An operator shuts a soft liquid line with one thumb and opens it again later, so this clamp stays threaded on the line and slides along it. The tube is 6.4 mm outside with a 3.2 mm bore, and the clamp's centre is taken on its axis. Two walls of 1.6 mm must be pressed to about 2.6 mm or less to stop liquid at 0.3 bar, and must stay shut for 30 days at up to 50 °C. The thumb should need no more than 40 N. Open, the clamp should not drift along the tube. It is irradiated and wiped with ethanol. The price allows no assembly, and 20,000 are made a year.

With no assembly allowed, hinge, spring and catch must be one moulding. PP takes the repeated bending, but plain PP turns brittle after irradiation, so it must be a medical grade stabilised against radiation. The curved back is 1.9 mm thick. Closing turns the arm 17.6° over about 22 mm of back, a strain of 1.9 × 0.307/(2 × 22) = 1.3% if spread evenly, and more beside the tube hole.

Open, jaw and ridge stand about 6.1 mm apart and lightly grip the tube, so the clamp stays put. The arm's tip clicks down six teeth, 1.05 mm apart. I estimate that the fourth just shuts the bore and the fifth is the working click at 35 N. The sixth, near 43 N, is over the limit and kept as a reserve against creep. Base and post root are 3 and 3.2 mm thick for the same reason.

The profile is pulled across its 15 mm width. Jaw and ridge are cored to a 1.5 mm web to avoid sink.

The model, in FreeCAD:

```python
"""Pinch clamp."""

import math

import FreeCAD as App
import Part
from FreeCAD import Vector

DRAFT = 0.6
CLAMP_W, CLAMP_T, BASE_Y, LEAN, EYE_Y, BACK_EYE, POST_EYE = 15, 1.9, -8.5, 28, 1.2, (13.5, 9.5), (13, 8)
BACK_X, BACK_R, KNEE_X, KNEE_R = -9, 9.3, 15.2, 6.3
BASE_T, KNEE_T = 3, 3.2  # thickened inward, so that they don't creep open on the shut tube
ARM_L, ARM_T, ARM_R, JAW_FROM, JAW_TO, JAW_X, JAW_GAP, JAW_R, RIDGE_W = 24.8, 2.4, 1.5, 5, 17.5, 1, 6.2, 0.9, 9
JAW_WEB = 1.5  # between the pockets in the sides of jaw and ridge
RIBS, RIB_FROM, RIB_PITCH, RIB_R = 10, 8.5, 1.25, 0.4
TEETH, TOOTH_AT, TOOTH_PITCH, TOOTH_ROOT, TOOTH_CREST, POST_STEP, POST_L = 6, 18.7, 1.05, 1.6, 2.4, 11.3, 20
UP = Vector(0, 0, 1)
TILT = App.Rotation(UP, LEAN)
ARM = App.Placement(Vector(BACK_X, BASE_Y + BACK_R, 0) + TILT.multVec(Vector(0, BACK_R, 0)), TILT)  # x runs along the arm's outer face
POST = App.Placement(Vector(KNEE_X, BASE_Y + KNEE_R, 0) + TILT.multVec(Vector(KNEE_R, 0, 0)), TILT)  # y runs along the post's outer face


def on(place, *points):
    return [place.multVec(Vector(*p)) for p in points]


def bend(start, end):
    """Three points of the arc that leaves start level and rises to end."""
    reach = end - start
    radius = reach.dot(reach) / (2 * reach.y)
    centre = start + Vector(0, radius, 0)
    middle = centre + (start + end - centre * 2).normalize() * radius
    return start, middle, end


def rounded(before, corner, after, radius):
    """Three points of the arc that rounds a corner."""
    back, ahead = (before - corner).normalize(), (after - corner).normalize()
    half = back.getAngle(ahead) / 2
    length = radius / math.tan(half)
    middle = corner + (back + ahead).normalize() * (radius / math.sin(half) - radius)
    return corner + back * length, middle, corner + ahead * length


def outline(*corners):
    """Closed run of edges; a corner is one point, or three points of an arc."""
    edges = []
    end = corners[-1][-1]
    for corner in corners:
        edges.append(Part.LineSegment(end, corner[0]).toShape())
        if len(corner) == 3:
            edges.append(Part.Arc(*corner).toShape())
        end = corner[-1]
    return edges


def tapered(edges, height, angle):
    """Solid on an anticlockwise outline in XY, with its walls leaning inward."""
    inset = abs(height) * math.tan(math.radians(angle))
    rise = UP * height
    starts = []
    for before, edge in zip(edges[-1:] + edges[:-1], edges):
        a = UP.cross(before.tangentAt(before.LastParameter))
        b = UP.cross(edge.tangentAt(edge.FirstParameter))
        starts.append(edge.valueAt(edge.FirstParameter) + (a + b) * (inset / (1 + a.dot(b))) + rise)
    moved = []
    for edge, start, end in zip(edges, starts, starts[1:] + starts[:1]):
        if isinstance(edge.Curve, Part.Circle):
            half = (edge.FirstParameter + edge.LastParameter) / 2
            middle = edge.valueAt(half) + UP.cross(edge.tangentAt(half)) * inset + rise
            moved.append(Part.Arc(start, middle, end).toShape())
        else:
            moved.append(Part.LineSegment(start, end).toShape())
    return Part.makeLoft([Part.Wire(edges), Part.Wire(moved)], True, True)


floor, jaw, ridge = BASE_Y + BASE_T, Vector(JAW_X, JAW_GAP / 2 - JAW_R, 0), Vector(0, 0.2 - JAW_GAP / 2, 0)
steps = [TOOTH_AT - k * TOOTH_PITCH for k in range(TEETH)]
teeth = [point for s in steps for point in ((-TOOTH_CREST, s), (-TOOTH_ROOT, s - 0.1))]
lip = [(0.3, POST_STEP + 0.3), (0.3, POST_L - 2.8), (1.2, POST_L - 0.9), (0.2, POST_L)]

post = on(POST, (0, 0), (0, POST_STEP), *lip, *teeth, (-TOOTH_CREST, POST_STEP), (-KNEE_T, 0))
inside = [Vector(KNEE_X - 0.6, floor, 0), Vector(RIDGE_W / 2, floor, 0), ridge,
          Vector(-RIDGE_W / 2, floor, 0), Vector(BACK_X, BASE_Y + CLAMP_T, 0)]
arm = [*on(ARM, (0, -CLAMP_T), (JAW_FROM, -CLAMP_T)), jaw,
       *on(ARM, (JAW_TO, -ARM_T), (ARM_L - ARM_T, -ARM_T), (ARM_L, -0.4), (ARM_L, 0), (0, 0))]
profile = outline(
    bend(Vector(KNEE_X, BASE_Y, 0), post[0]),
    *[(p,) for p in post[1:-1]],
    bend(inside[0], post[-1])[::-1],
    (inside[1],),
    rounded(*inside[1:4], 1.5),
    (inside[3],),
    bend(inside[4], arm[0]),
    rounded(*arm[0:3], 1),
    rounded(*arm[1:4], JAW_R),
    rounded(*arm[2:5], 1),
    *[(p,) for p in arm[4:7]],
    bend(Vector(BACK_X, BASE_Y, 0), arm[7])[::-1],
)
clamp = tapered(profile, CLAMP_W / 2, DRAFT)

rib_top = RIB_R - CLAMP_W / 2 * math.tan(math.radians(DRAFT))
ribs = [Part.makeCone(RIB_R, rib_top, CLAMP_W / 2, p)
        for p in on(ARM, *[(RIB_FROM + k * RIB_PITCH, 0) for k in range(RIBS)])]
clamp = clamp.multiFuse(ribs).removeSplitter()

# jaw and ridge are cored to a web
for a, b, c in (
    (*on(ARM, (JAW_FROM + 1.6, -CLAMP_T)), jaw + Vector(-0.9, 2.3, 0), *on(ARM, (JAW_TO - 1.3, -CLAMP_T))),
    (Vector(1.5 - RIDGE_W / 2, floor - 1, 0), Vector(RIDGE_W / 2 - 1.5, floor - 1, 0), ridge - Vector(0, 1.6, 0)),
):
    triangle = outline(rounded(c, a, b, 0.4), rounded(a, b, c, 0.4), rounded(b, c, a, 0.4))
    pocket = tapered(triangle, (JAW_WEB - CLAMP_W) / 2, 1)
    clamp = clamp.cut(pocket.translated(Vector(0, 0, CLAMP_W / 2)))

# round corner of the arm's tip
tip = Vector(ARM_L - ARM_R, -ARM_T - 0.2, CLAMP_W / 2 - ARM_R)
corner = Part.makeBox(ARM_R + 0.2, ARM_T + 0.4, ARM_R + 0.2, tip)
corner = corner.cut(Part.makeCylinder(ARM_R, ARM_T + 0.4, tip, Vector(0, 1, 0)))
clamp = clamp.cut(corner.transformed(ARM.toMatrix()))

clamp = clamp.fuse(clamp.mirror(Vector(0, 0, 0), UP)).removeSplitter()

# eyes for the tube
for (length, width), x, reach in ((BACK_EYE, BACK_X, -2 * BACK_R), (POST_EYE, KNEE_X - KNEE_R / 2, 2 * KNEE_R)):
    r = width / 2
    low, high = EYE_Y - length / 2 + r, EYE_Y + length / 2 - r
    slot = outline(
        (Vector(x, high, -r), Vector(x, high + r, 0), Vector(x, high, r)),
        (Vector(x, low, r), Vector(x, low - r, 0), Vector(x, low, -r)),
    )
    clamp = clamp.cut(Part.Face(Part.Wire(slot)).extrude(Vector(reach, 0, 0)))

result = clamp
Part.show(result)
```
